This piece joins a servo motor's stator frame to its brake housing and brings the power leads out. Datum: front face z = 0 and the motor axis; +x is the connector side.
- Both neighbours have 122 H7 bores; the rear one starts at z = 28. The front one is 5.8 mm deep, and the brake's ears stand 6 mm inside the rear one.
- Their outer section is 130 mm square with 86 mm flats and R10 corner channels.
- M5 screws pass on a 140 mm circle at 30°, 120°, 210° and 300°, and at 60° and 240°.
- The winding, 113 mm across, and its socket reach z = 14.6. The brake, 108 mm across, starts at z = 19. A 30 mm shaft runs through. Brake dust must stay off the winding.
- A connector box with a 27 × 37 mm foot sits at x = 64.4, z = 14: M4 at y = ±10.5, earth M4 at z = 20, 10 mm lead hole at z = 9.

It carries 524 N from the rear bearing and 12 N m from the brake. Coolant outside. 6,000 a year.

Two rooms back to back, with a wall between them, suit a die that opens along the axis. At 6,000 a year I die cast it in A380, then turn and drill it.

The wall has to fit between z = 14.6 and 19. It runs from 15.5 to 18, which leaves 0.9 mm to the socket and 1 mm to the brake. Its 33 mm hole clears the shaft by 1.5 mm all round and keeps most of the dust back.

Each end has a turned spigot, 121.99 mm across and 5.5 mm long, that centres the neighbour. A groove 1.5 mm deep takes a 2 mm O-ring at 25% squeeze, with 1.9 mm of metal left beneath it.

The corner lobes would be thick lumps, so they are cored from both faces to walls of about 2 mm. The outside has 0.5° of draft. The box's seat is milled flat at x = 64.4.

The part in CadQuery (millimetres):

```python
"""Middle housing."""

from math import acos, asin, cos, degrees, hypot, radians, sin, tan
import cadquery as cq

SIDE, FLAT, CHANNEL_R, EDGE_R = 130, 86, 10, 1
MIDDLE_L = 28
TIE_PCD, TIE_ANGLE, HOLD_ANGLE = 140, 30, 60
STOCK = 0.5
BODY_DRAFT = 0.5
LOBE_WALL, LOBE_FLOOR, LOBE_RIB, LOBE_DRAFT = 2, 7, (28.5, 31), 1.5  # pockets in the lobes beside the channels
FLANGE_D = 165
BORE = 122
SPIGOT_L = 5.5
SPIGOT_PLAY = 0.01
SPIGOT_LEAD = 0.3
GLAND_AT = 0.5
GLAND_W = 2.5
GLAND_DEEP = 1.5
ROOM_D, PARTITION_AT, PARTITION_T, PARTITION_HOLE = 114.6, 15.5, 2.5, 33
PAD_X, PAD_W, BOX_AT, LEAD_HOLE_AT, LEAD_HOLE_D, EARTH_AT = 64.4, 40, 14, 9, 10, 20
BOX_SCREW_Y = 10.5
PITCH = {2.5: 0.45, 3: 0.5, 4: 0.7, 5: 0.8}
CLEAR = {2.5: 2.7, 3: 3.4, 4: 4.5, 5: 5.5}


def polar(r, angle):
    return r * cos(radians(angle)), r * sin(radians(angle))


def circle_of(d, count, start=0):
    return [polar(d / 2, start + k * 360 / count) for k in range(count)]


TIES = circle_of(TIE_PCD, 4, TIE_ANGLE)
HOLDS = circle_of(TIE_PCD, 2, HOLD_ANGLE)


def turned(points):
    """A body revolved from a closed outline of (radius, z)."""
    return cq.Workplane("XZ").polyline(points).close().revolve(360, (0, 0), (0, 1))


def drafted(profile, z0, z1, angle, radius=0):
    """A body on the profile that narrows from z0 to z1, where its edge may be rounded."""
    body = profile.extrude(abs(z1 - z0), taper=angle)
    if radius:
        body = body.faces(">Z").edges().fillet(radius)
    if z1 < z0:
        body = body.mirror("XY")
    return body.translate((0, 0, z0))


def drill(part, spots, d, depth, point=False):
    """Holes into the pad from the (y, z) spots; they may end in the 140 degree point."""
    tip = d / 2 * tan(radians(20)) if point else 0
    tool = (
        cq.Workplane("XY")
        .polyline([(0, 0), (0, d / 2), (-depth, d / 2), (-depth - tip, 0)])
        .close()
        .revolve(360, (0, 0), (1, 0))
    )
    for y, z in spots:
        part = part.cut(tool.translate((PAD_X, y, z)))
    return part


def tap(part, spots, size, thread, depth):
    part = drill(part, spots, size - PITCH[size], depth, point=True)
    return drill(part, spots, size, thread)


def body_outline():
    """The section of the housings: a square with a bolt channel in each corner."""
    s, f = SIDE / 2, FLAT / 2
    points = [(s, -f), (s, f), (f, f), (f, s), (-f, s), (-f, f),
              (-s, f), (-s, -f), (-f, -f), (-f, -s), (f, -s), (f, -f)]
    return (
        cq.Sketch()
        .polygon([*points, points[0]])
        .vertices(cq.selectors.BoxSelector((-f - 1, -f - 1, -1), (f + 1, f + 1, 1)))
        .fillet(CHANNEL_R)
        .reset()
        .vertices(">X or <X or >Y or <Y")
        .fillet(EDGE_R)
        .reset()
    )


def front_pocket():
    """Starts 31 mm from the middle of a side, beyond the frame's cooling grooves, which end at 29.7."""
    corner = 2.5
    # the outline through the centres of the corner radii
    r = BORE / 2 + 1 + corner
    side, top = SIDE / 2 - LOBE_WALL - corner, FLAT / 2 - LOBE_WALL - corner
    low = LOBE_RIB[1] + corner
    channel = FLAT / 2 + CHANNEL_R
    away = hypot(channel, channel)
    a0 = degrees(asin(low / r))
    a1 = 45 - degrees(acos((r**2 + away**2 - (channel - top) ** 2) / (2 * r * away)))
    profile = (
        cq.Workplane("XY")
        .moveTo(*polar(r, a0))
        .lineTo(side, low)
        .lineTo(side, top)
        .lineTo(channel, top)
        .tangentArcPoint(polar(r, a1), relative=False)
        .threePointArc(polar(r, (a0 + a1) / 2), polar(r, a0))
        .close()
        .offset2D(corner)
    )
    return drafted(profile, -STOCK, MIDDLE_L - LOBE_FLOOR, LOBE_DRAFT, 0.8)


def rear_pocket():
    """Lies between the bore and the side, up to the rib."""
    corner = 2.1
    r = BORE / 2 + 0.8 + corner
    side, top = SIDE / 2 - LOBE_WALL - corner, LOBE_RIB[0] - corner
    a0, a1 = degrees(acos(side / r)), degrees(asin(top / r))
    profile = (
        cq.Workplane("XY")
        .moveTo(*polar(r, a0))
        .lineTo(side, top)
        .lineTo(*polar(r, a1))
        .threePointArc(polar(r, (a0 + a1) / 2), polar(r, a0))
        .close()
        .offset2D(corner)
    )
    return drafted(profile, MIDDLE_L + STOCK, LOBE_FLOOR + 1, LOBE_DRAFT, 0.8)


def in_lobes(pocket):
    """Copies of that pocket in all eight lobes."""
    pair = (pocket, pocket.mirror("XZ"))
    return [p.rotate((0, 0, 0), (0, 0, 1), quarter) for quarter in range(0, 360, 90) for p in pair]


def turn_spigot(part, bore, face, way):
    """Turns a spigot and the face that it stands on, then its O-ring groove."""
    r, end = (bore - SPIGOT_PLAY) / 2, face + way * SPIGOT_L
    far = end + way * 2 * STOCK
    part = part.cut(turned([
        (ROOM_D / 2 - 3, end), (r - SPIGOT_LEAD, end), (r, end - way * SPIGOT_LEAD), (r, face),
        (FLANGE_D / 2, face), (FLANGE_D / 2, far), (ROOM_D / 2 - 3, far),
    ]))
    root, z0, z1 = bore / 2 - GLAND_DEEP, face + way * GLAND_AT, face + way * (GLAND_AT + GLAND_W)
    return part.cut(turned([(root, z0), (bore / 2, z0), (bore / 2, z1), (root, z1)]))


MIDDLE_PARTING = PARTITION_AT + PARTITION_T / 2
MIDDLE_PAD_SCREWS = [(BOX_SCREW_Y, BOX_AT), (-BOX_SCREW_Y, BOX_AT), (0, EARTH_AT)]
PAD_THREAD, PAD_DRILL, LEAD_HOLE_DEEP = 11.5, 13, 9


def middle_housing_casting():
    z0, z1, r = -STOCK, MIDDLE_L + STOCK, BORE / 2 + STOCK
    front, rear, wall = z0 - SPIGOT_L, z1 + SPIGOT_L, PARTITION_AT + PARTITION_T
    casting = drafted(cq.Workplane("XY").placeSketch(body_outline()), z0, z1, BODY_DRAFT)
    # two spigots, and a partition that keeps brake dust from the winding
    casting = casting.union(turned([
        (0, front), (r - 0.1, front), (r + 0.1, z0), (r + 0.1, z1), (r - 0.1, rear), (0, rear),
    ]))
    room = (
        cq.Sketch()
        .polygon([
            (0, front), (ROOM_D / 2 + 0.4, front), (ROOM_D / 2 - 0.2, PARTITION_AT),
            (PARTITION_HOLE / 2 + 0.1, PARTITION_AT), (PARTITION_HOLE / 2, MIDDLE_PARTING),
            (PARTITION_HOLE / 2 + 0.1, wall), (ROOM_D / 2 - 0.2, wall), (ROOM_D / 2 + 0.3, rear),
            (0, rear), (0, front),
        ])
        .vertices(cq.selectors.BoxSelector((ROOM_D / 2 - 1, PARTITION_AT - 1, -1), (ROOM_D / 2 + 1, wall + 1, 1)))
        .fillet(1)
        .reset()
    )
    casting = casting.cut(cq.Workplane("XZ").placeSketch(room).revolve(360, (0, 0), (0, 1)))
    for pocket in in_lobes(front_pocket()) + in_lobes(rear_pocket()):
        casting = casting.cut(pocket)
    return casting


housing = middle_housing_casting()
housing = turn_spigot(housing, BORE, 0, -1)
housing = turn_spigot(housing, BORE, MIDDLE_L, 1)
housing = housing.cut(cq.Workplane("XY").pushPoints(TIES + HOLDS).circle(CLEAR[5] / 2).extrude(MIDDLE_L))
# seat of the connector box
housing = housing.cut(cq.Workplane("XY").box(2, PAD_W, MIDDLE_L + 2).translate((PAD_X + 1, 0, BOX_AT)))
housing = drill(housing, [(0, LEAD_HOLE_AT)], LEAD_HOLE_D, LEAD_HOLE_DEEP, point=True)
housing = tap(housing, MIDDLE_PAD_SCREWS, 4, PAD_THREAD, PAD_DRILL)

result = housing
```
